Each wheel of a small robot has its own gearmotor, lying in a cradle. This part holds the motor down and keeps hair out of its open gears.

Datum: the axle, at the gearbox's outer face; lengths run inboard.

- Motor: 12 wide, 10 high; gears from 0 to 9, can from 9 to 24, solder tags beyond. A bush 3.9 across stands 0.6 out of the face.
- Cradle: its rim is level with the axle. It supports the motor's far end at 23.5, and foam presses the motor upward.
- Screw bosses: at 11, 9.7 either side, flush with the rim, for 2 × 8 mm screws.
- The wheel begins 2.5 outboard of the face.
- A tray lies 7 above the axle.
- Worst load: 45 N upward on the wheel, 6 outboard of the face.
- 40,000 a year, from a tool without side actions.

A push on the robot lifts the motor's outer end, so the clamp is a hood with a hard roof, against which the foam already holds the motor. Levered about its far support, the motor presses on the hood's outer end with 45 × 29.5 / 23.5 = 56 N. The hood tips about its inner end, 19.6 mm inboard, so the two screws share 56 × 19.6 / 8.6 = 128 N.

Each ear carries 64 N at 2.2 mm from the hood. At 5.5 mm wide and 2.4 mm thick it sees 141 / 5.3 = 27 MPa, which ABS takes.

The hood is 21 mm long and covers all the gears. Its roof is 1.6 mm thick and ends 6.6 mm above the axle, just under the tray. The outer end wall, 1.3 mm thick, has a half-round seat for the bush and leaves 1.1 mm to the wheel.

The inner end stays open, because the motor's can runs on through it. It leans 4°, because the two halves of the mould shut on each other there.

CAD program (build123d, mm):

```python
"""Motor clamp."""

from functools import cache
from math import radians, tan
from build123d import *

plate = 1.6
draft = 0.7
shut_lean = 4  # of edges along which the mould's halves shut on each other
clear_d = 2.3
boss_d = 4.5
motor_x, motor_w, motor_h = 32, 12, 10
bush_d = 3.9
cradle_t, motor_play = 1.3, 0.1
clamp_l, clamp_screw_x, clamp_screw_y, clamp_ear_t = 21, 21, 9.7, 2.4
UP = (Align.CENTER, Align.CENTER, Align.MIN)


def clamp_body():
    with BuildPart() as body:
        with BuildSketch():
            with Locations((motor_play + cradle_t, 0)):
                Rectangle(clamp_l, motor_w + 2 * (motor_play + cradle_t + 0.1), align=(Align.MAX, Align.CENTER))
        extrude(amount=motor_h / 2 + plate, taper=1)
        fillet(body.edges().group_by(Axis.Z)[-1].filter_by(Axis.X), 1)
        split(bisect_by=Plane((motor_play + cradle_t - clamp_l, 0, 0), z_dir=(1, 0, -tan(radians(shut_lean)))))  # the open end leans
    return body.part


@cache
def make_clamp():
    """Its origin lies on the axle, in the gearbox's face."""
    half, height, screw_x = motor_w / 2 + motor_play, motor_h / 2, clamp_screw_x - motor_x
    with BuildPart() as clamp:
        add(clamp_body())
        with BuildSketch():
            with Locations((screw_x, 0)):
                SlotCenterToCenter(2 * clamp_screw_y, boss_d + 1, rotation=90)
        extrude(amount=clamp_ear_t)
        with BuildSketch():
            with Locations((motor_play + 0.05, 0)):
                Rectangle(clamp_l, 2 * half + 0.05, align=(Align.MAX, Align.CENTER))
        extrude(amount=height, taper=draft, mode=Mode.SUBTRACT)
        Cylinder(bush_d / 2 + 0.05, 4, rotation=(0, 90, 0), mode=Mode.SUBTRACT)
        with Locations((screw_x, 0, 0)), GridLocations(0, 2 * clamp_screw_y, 1, 2):
            Cylinder(clear_d / 2, clamp_ear_t, align=UP, mode=Mode.SUBTRACT)
    return clamp.part


result = make_clamp()
```
